On the robot's nose, two uprights stand 660 mm apart, centre to centre. They are 30 mm square, with an M8 thread 24 mm deep in each top end. Design the crosspiece that joins them and carries a camera shelf.

From the uprights' top ends, the shelf's underside must lie 30 mm higher. The shelf is held by two M6 screws from above, 50 mm either side of the middle, and should be able to shift sideways. Camera and shelf weigh about 1.1 kg, up to 180 mm ahead of the crosspiece. Bumps of 3 g twist it with about 6 N m. No screw head may stand above the top face. It works in drips and dust, in plain view. Quantity: 20 a year.

The height of 30 mm matches a 30 x 30 slotted profile, and its top slot lets the shelf's two nuts slide. It is sawn 690 mm long, so the ends finish flush with the uprights.

The end screws are the real question. Set on the slot's lips, an M8 head would press on edges 2.2 mm thick, and would stand above the face. So a 15 mm seat is milled 9 mm deep at 15 mm from each end. The 14 mm head passes the lips and bears on the profile's core, with its top 4.6 mm below the face. An 8.4 mm hole goes on through the remaining 21 mm, and an M8 x 40 screw then enters the upright by 19 mm.

Powder coating protects it and gives it its colour.

The model, in build123d:

```python
"""Nose beam. It runs along z from one end, and y is up: the uprights' top ends lie at y = -15, the shelf's underside at y = 15."""

import math
from collections import namedtuple
from build123d import *

PROFILE = 30
SLOT_DEPTH = 9
NOSE_LEG_Y = 330
NOSE_BEAM = 2 * NOSE_LEG_Y + PROFILE
NOSE_SEAT = 15  # the head of each leg's screw passes the slot's lips and bears on the beam's core
X, Y, Z = Vector(1, 0, 0), Vector(0, 1, 0), Vector(0, 0, 1)
PITCH = {2: 0.4, 3: 0.5, 4: 0.7, 5: 0.8, 6: 1, 8: 1.25, 10: 1.5, 12: 1.75}
CLEAR = {3: 3.4, 4: 4.5, 5: 5.5, 6: 6.6, 8: 9, 10: 11}
Hole = namedtuple("Hole", "at along d depth kind thread sink", defaults=("plain", 0, 0))


def frame(origin=(0, 0, 0), z=Z, x=None):
    z = Vector(z).normalized()
    return Plane(origin=origin, z_dir=z, x_dir=x if x is not None else (Y if abs(z.X) > 0.9 else X).cross(z).cross(z) * -1).location


def plain(at, along, d, depth, kind="plain", sink=0):
    """kind: plain (through), blind, flat (a counterbore) or reamed."""
    return Hole(Vector(at), Vector(along), d, depth, kind, 0, sink)


def tapped(at, along, m, depth, through=False):
    return Hole(Vector(at), Vector(along), m, depth if through else depth + 3 * PITCH[m], "tapped through" if through else "tapped", depth, 0)


def drill(holes):
    """Cuts the holes from the part in hand."""
    tools = []
    for h in holes:
        r, tip = h.d / 2, math.tan(math.radians(31))
        mouth = [(0, -2), (h.sink / 2 + 2, -2), (r, h.sink / 2 - r)] if h.sink else [(0, -0.2), (r, -0.2)]
        if h.kind == "tapped":
            core = r - PITCH[h.d] / 2
            end = [(r, h.thread), (core, h.thread), (core, h.depth), (0, h.depth + core * tip)]
        elif h.kind == "reamed":
            end = [(r, h.depth + 0.4), (r - 0.1, h.depth + 0.4), (r - 0.1, h.depth + 1), (0, h.depth + 1 + (r - 0.1) * tip)]
        else:
            end = [(r, h.depth), (0, h.depth + r * tip * (h.kind == "blind"))]
        tools.append(frame(h.at, h.along) * Solid.revolve(profile([*mouth, *end]), 360, Axis.Z))
    add(tools, mode=Mode.SUBTRACT)


def profile(points):
    """A face in the XZ plane from (radius, z) points."""
    return Face(Wire.make_polygon([(r, 0, z) for r, z in points]))


def done(builder, holes=(), section=None):
    """The finished solid, with the hole table and half section that its programs are written from."""
    part = builder.part
    part.holes, part.section = list(holes), section
    return part


def profile_section():
    """30 x 30 aluminium profile with 8 mm slots: outline and core hole."""
    h = PROFILE / 2
    side = [(h - 1, h), (4, h), (4, h - 2.2), (8.2, h - 2.2), (8.2, h - 5), (4.5, h - SLOT_DEPTH), (-4.5, h - SLOT_DEPTH), (-8.2, h - 5), (-8.2, h - 2.2), (-4, h - 2.2), (-4, h), (1 - h, h)]
    return [(round(v.X, 3), round(v.Y, 3)) for k in range(4) for v in (Vector(*p).rotate(Axis.Z, 90 * k) for p in side)], 6.8


def make_profile(length, tap_ends=(), cross=()):
    """Along z from 0. tap_ends: the ends whose core is tapped M8; cross: where M6 screws pass through along y."""
    outline, core = profile_section()
    holes = [tapped((0, 0, z), -Z if z else Z, 8, 24, True) for z in tap_ends]
    holes += [plain((0, PROFILE / 2, z), -Y, 12.5, SLOT_DEPTH, "flat") for z in cross] + [plain((0, PROFILE / 2 - SLOT_DEPTH, z), -Y, CLEAR[6], PROFILE - 2 * SLOT_DEPTH) for z in cross]
    with BuildPart() as bar:
        with BuildSketch():
            Polygon(*outline, align=None)
            Circle(core / 2, mode=Mode.SUBTRACT)
        extrude(amount=length)
        if holes:
            drill(holes)
    return done(bar, holes)


legs = (PROFILE / 2, NOSE_BEAM - PROFILE / 2)
holes = [plain((0, PROFILE / 2, z), -Y, NOSE_SEAT, SLOT_DEPTH, "flat") for z in legs] + [plain((0, PROFILE / 2 - SLOT_DEPTH, z), -Y, 8.4, PROFILE - SLOT_DEPTH) for z in legs]
with BuildPart() as bar:
    add(make_profile(NOSE_BEAM))
    drill(holes)

result = done(bar, holes)
```
